Guide for one end roller of a scissor lift, on the top plate of a trolley.

- Datum: the plate's top face, the skirt's outer face beside it, and the roller's centre with the lift closed.
- Roller: 56 diameter, 16 wide, axis 33.3 above the plate. It rolls 504 forward as the lift opens.
- Across, the roller lies 11.8 to 27.8 inside the skirt's outer face; its shaft's end reaches to 7.3 from that face.
- Load: up to 2.8 kN down; the roller must also be held if the lift tries to rise off the plate.
- Room: nothing may stand outside the skirt, and a cover begins 34 inside it. The plate's straight edge ends 57 behind the datum.
- A separate plate will close the front end.
- The top plate is 4.76 thick, in S235. The skirt carries it along its outer edge, and it ends at openings 77 inside the skirt's outer face.
- Needed: 400 a year, for humid surroundings.

The roller needs a floor, a roof and a wall, which is what a channel offers. I lay one on a flange, with its web outside and its opening inward: 66.7 high, 31.75 deep, 4.76 thick, in S235. This isn't a stock size, so it is folded from 4.76 sheet with an inside radius of 5, and cut to length. The roller runs 7 from the web, so it clears the bends by 2.

The lower flange lies on the top plate, and the two share the 2.8 kN. The skirt is welded to the plate's outer edge and isn't under the roller, so both bend. The roller's middle is 15 from the web, which makes 42 N m; spread over a length of 30, that is 185 MPa in the two thicknesses of 4.76, against a yield of 235. The upper flange keeps the roller captive. Inside there is 57.2 for a 56 roller, so 1.2 of play lets it roll on one flange without rubbing on the other. The web leaves 2.5 to the shaft's end.

The length is 600. The roller sweeps 504 + 56 = 560, which leaves 11 at the front and 29 at the rear. The section is symmetrical, so the same piece serves both sides of the trolley.

CAD program (FreeCAD, mm):

```python
"""Track, drawn lying on its web, with the bends left square.

x runs to the rear from the track's front end; the closed roller's centre is at x = 543.
y = 0 is the middle of the track's height, 33.3 above the plate.
z = 0 is the web's outer face, level with the skirt's outer face; z points inward.
SKIRT_REAR and TRACK_FROM count to the rear from midway between the trolley's axles.
"""

import FreeCAD as App
import Part
from FreeCAD import Vector

SKIRT_REAR = 715
TRACK_FROM, TRACK_H, TRACK_W, TRACK_WALL = 115, 66.675, 31.75, 4.76


def make_track():
    length = SKIRT_REAR - TRACK_FROM
    inner_h = TRACK_H - 2 * TRACK_WALL
    track = Part.makeBox(length, TRACK_H, TRACK_W, Vector(0, -TRACK_H / 2, 0))
    channel = Part.makeBox(length, inner_h, TRACK_W, Vector(0, -inner_h / 2, TRACK_WALL))
    return track.cut(channel)


result = make_track()
Part.show(result)
```
